Each end of a tubular door pull meets the leaf through one of these. It is on the outside of a cleanroom door, in sight, and wiped with isopropanol. Datum: the bolt's axis and the leaf's outer face.

- The pull is stainless tube, 25 mm outside with a 4 mm wall. Its length can be cut to suit.
- An M8 bolt comes through the leaf from inside, by a 9 mm hole, and stands 12 mm out of the face. No fastener may show outside.
- Worst load: somebody drags at the locked door until its magnet gives way. The magnet holds 1,800 N at 558 mm from the hinge line and the pull is at 654 mm, so 1,540 N, shared by two bases.
- No gap or edge that holds dirt or catches a glove.
- 800 a year.

A foot for the tube and a nut for the bolt can be one piece, turned from 304 bar, tapped, and polished like the handle.

The foot is a disc of 32 mm, 4 mm thick, which covers the bolt hole and leaves a ledge round the 25 mm tube for the weld. Its edge has a 1 mm chamfer for gloves. Above it a spigot, 16.6 mm across and 14 mm long, enters the tube's 17 mm bore and lines it up.

The M8 thread runs right through, 18 mm in all, so the bolt's 12 mm engage fully: one and a half diameters. Its open end is shut inside the tube and nothing shows. Each base takes 1,540 / 2 = 770 N, which on the bolt's 36.6 mm² is 21 MPa.

The model, in build123d:

```python
"""Outer handle base."""

from build123d import *

ON = (Align.CENTER, Align.CENTER, Align.MIN)
HANDLE_D = 25
HANDLE_WALL = 4
SPIGOT_L = 14
ROSE_D, ROSE_T, ROSE_CHAMFER = 32, 4, 1
SPIGOT_D = HANDLE_D - 2 * HANDLE_WALL - 0.4


def disc(diameter, low, high, mode=Mode.ADD):
    with Locations((0, 0, low)):
        Cylinder(diameter / 2, high - low, align=ON, mode=mode)


def handle_base():
    with BuildPart(mode=Mode.PRIVATE) as base:
        disc(ROSE_D, 0, ROSE_T)
        chamfer(base.edges().sort_by(Axis.Z)[-1], ROSE_CHAMFER)
        disc(SPIGOT_D, ROSE_T, ROSE_T + SPIGOT_L)
        chamfer(base.edges().sort_by(Axis.Z)[-1], ROSE_CHAMFER)
    return base.part


with BuildPart() as base:
    add(handle_base())
    disc(8, 0, ROSE_T + SPIGOT_L, Mode.SUBTRACT)  # M8

result = base.part
```
